A robot joint's first wheel is driven by this pinion on the end of a motor shaft.

- Wheel: module 1.5, 20 degrees. It needs 12 straight teeth with a shift of 0.3 over 15.5 mm, starting at the shaft's nose.
- Shaft: 27 mm across the nose, with a central bore of 14 mm JS5, 26 mm deep. An M5 thread starts 39.5 mm inside, on the axis, for a retaining screw.
- Load: 25 N m peak, reversing, with 2.96 kN on the teeth.
- Seals with a 28 mm bore must slide over it.
- Nothing may stand out beyond the teeth's front end.
- It runs in gear oil. The shop can't grind teeth after hardening.
- 3,000 a year.

The teeth's root is 15.15 mm across, too small to bore for a strong shaft. So the pinion carries its own 14 mm shank and goes into the shaft. With 0.035 mm of interference over 20.5 mm it holds about 90 N m at the loosest fit.

The teeth need a hard skin on a tough core: 16MnCr5, hobbed and case-hardened. They can't be ground afterwards, so 0.1 mm of backlash takes up quench distortion. Only the shank is ground, held on the pitch line so that the teeth run true to it.

The grinding relief is the weakest section, 13.4 mm across with a 5.5 mm hole. Bending and torque there combine to 157 MPa.

The screw's head lies in a 9 mm recess, 7 deep. The tips measure 21.9 mm, so the seals pass.

The part in CadQuery (millimetres):

```python
"""Pinion. z = 0 lies in the shaft's nose."""

import math
import cadquery as cq

LEAD_IN = 0.5
CLEAR = {4: 4.5, 5: 5.5, 6: 6.6}  # clearance holes, ISO 273
PINION_PRESS = 0.035
RELIEF_W, RELIEF_H, RELIEF_R = 2, 0.3, 0.5  # run-outs for the grinding wheel
MODULE, TEETH, SHIFT, PRESSURE_ANGLE, BACKLASH = 1.5, 12, 0.3, 20, 0.1  # the backlash takes up what the quench distorts; flanks hobbed and not ground
TEETH_L, TEETH_CHAMFER = 15.5, 1
SHANK_D = 14
SHANK_L = 24
HEAD_RECESS_D, HEAD_RECESS_L = 9, 7
TIP_D = MODULE * (TEETH + 2 + 2 * SHIFT)
ROOT_D = TIP_D - 4.5 * MODULE


def polar(radius, angle):
    return radius * math.cos(math.radians(angle)), radius * math.sin(math.radians(angle))


SHANK_JOURNAL = SHANK_D + PINION_PRESS
PINION_BLANK = [(SHANK_D / 2 - LEAD_IN, SHANK_L), (SHANK_JOURNAL / 2, SHANK_L - 1.5), (SHANK_JOURNAL / 2, 0), (TIP_D / 2 - TEETH_CHAMFER, 0), (TIP_D / 2, -TEETH_CHAMFER),
                (TIP_D / 2, TEETH_CHAMFER - TEETH_L), (TIP_D / 2 - TEETH_CHAMFER, -TEETH_L)]


def tooth_gap():
    """The gap between two involute teeth, on the x axis."""
    pitch_r, alpha = MODULE * TEETH / 2, math.radians(PRESSURE_ANGLE)
    base = pitch_r * math.cos(alpha)
    half_gap = (MODULE * (math.pi / 2 - 2 * SHIFT * math.tan(alpha)) + BACKLASH) / (2 * pitch_r) - (math.tan(alpha) - alpha)
    radii = [base + (TIP_D / 2 + 0.6 - base) * (k / 5) ** 1.5 for k in range(6)]
    flank = [polar(r, math.degrees(half_gap + math.tan(math.acos(base / r)) - math.acos(base / r))) for r in radii]
    y = flank[0][1]
    tip_x, tip_y = flank[-1]
    return (
        cq.Workplane("XY")
        .spline(flank)
        .lineTo(tip_x, -tip_y)
        .spline([(px, -py) for px, py in reversed(flank)])
        .lineTo(ROOT_D / 2, -0.9 * y)
        .lineTo(ROOT_D / 2, 0.9 * y)
        .close()
        .extrude(-TEETH_L)
        .edges("|Z").edges("<X").fillet(0.3 * MODULE)
    )


relief_r = SHANK_D / 2 - RELIEF_H
relief = (
    cq.Workplane("XZ")
    .moveTo(TIP_D, 0)
    .lineTo(TIP_D, RELIEF_W)
    .lineTo(relief_r + RELIEF_R, RELIEF_W)
    .tangentArcPoint((-RELIEF_R, -RELIEF_R))
    .lineTo(relief_r, RELIEF_R)
    .tangentArcPoint((RELIEF_R, -RELIEF_R))
    .close()
    .revolve(360, (0, 0), (0, 1))
)

pinion = (
    cq.Workplane("XZ")
    .polyline([(0, SHANK_L), *PINION_BLANK, (0, -TEETH_L)])
    .close()
    .revolve(360, (0, 0), (0, 1))
    .cut(relief)
)

gap = tooth_gap()
for k in range(TEETH):
    pinion = pinion.cut(gap.rotate((0, 0, 0), (0, 0, 1), (k + 0.5) * 360 / TEETH))

pinion = (
    pinion.faces("<Z")
    .workplane(origin=(0, 0, -TEETH_L))
    .cboreHole(CLEAR[5], HEAD_RECESS_D, HEAD_RECESS_L)
)

result = pinion
```
